- The foot carries a laboratory hot-plate stirrer and keeps it from sliding on a wet bench. Each unit stands on six, so 60,000 are needed a year.
- Heights are from the bench. The metal round the foot must stay 2 mm above it.
- The foot enters a round recess in the base from below. The recess runs from 2 to 4.5 mm and is 12.1 mm across at its mouth, 11.9 mm at its ceiling.
- Above the recess is a floor 2.5 mm thick. A central hole through it narrows upward from 5.2 to 5.0 mm. Over the floor there is a bore 8 mm across with 10 mm of free height.
- Loaded, the unit weighs 220 N. Leaning on a 10° slope, it can put up to 180 N on one foot.
- The foot must stay in place when the unit is lifted.
- It meets water, ethanol and detergent, at 5 to about 60 °C.

The foot has to grip the bench, carry 180 N and hold itself in a plain hole. Compression-moulded NBR does this in one piece, with no screw or glue.

- **Pad.** It is 11.5 mm across and 4.5 mm high: 2.5 mm fills the recess and 2 mm stands out. The recess wall is 0.2 to 0.3 mm away, so it catches a hard sideways push before the stem has to take it all.
- **Lower edge.** A 1.5 mm radius leaves a flat 8.5 mm across. At 180 N that is 180 / 57 = 3.2 MPa. How far the rubber squashes has to be tested, because the metal is only 2 mm off the bench.
- **Stem and barb.** The stem is 5 mm across and as long as the floor is thick. The barb is 6.4 mm across, so it catches 0.7 mm all round the 5.0 mm end of the hole. Its tip tapers to 3.5 mm to find the hole.
- **Mould.** It parts at the pad's shoulder. The barb is an undercut, but soft and small enough to be pulled out of the tool.

CAD program (build123d, mm):

```python
"""Foot."""

from build123d import *

UP = (Align.CENTER, Align.CENTER, Align.MIN)
WALL = 3
LOW = 4
FOOT_D = 11.5
FOOT_H = 4.5
STEM_D, BARB_D = 5, 6.4


def rod(d, z0, z1, mode=Mode.ADD):
    """A cylinder on the current locations, from z0 to z1."""
    with Locations((0, 0, z0)):
        Cylinder(d / 2, z1 - z0, align=UP, mode=mode)


def post(d0, d1, z0, z1, mode=Mode.ADD):
    """The same with draft: d0 at z0, d1 at z1."""
    with Locations((0, 0, z0)):
        Cone(d0 / 2, d1 / 2, z1 - z0, align=UP, mode=mode)


with BuildPart() as foot:
    rod(FOOT_D, 0, FOOT_H)
    fillet(foot.edges().sort_by(Axis.Z)[0], 1.5)
    # its barbed stem snaps through the floor
    rod(STEM_D, FOOT_H, LOW + WALL)
    post(BARB_D, STEM_D - 1.5, LOW + WALL, LOW + WALL + 2.5)

result = foot.part
```
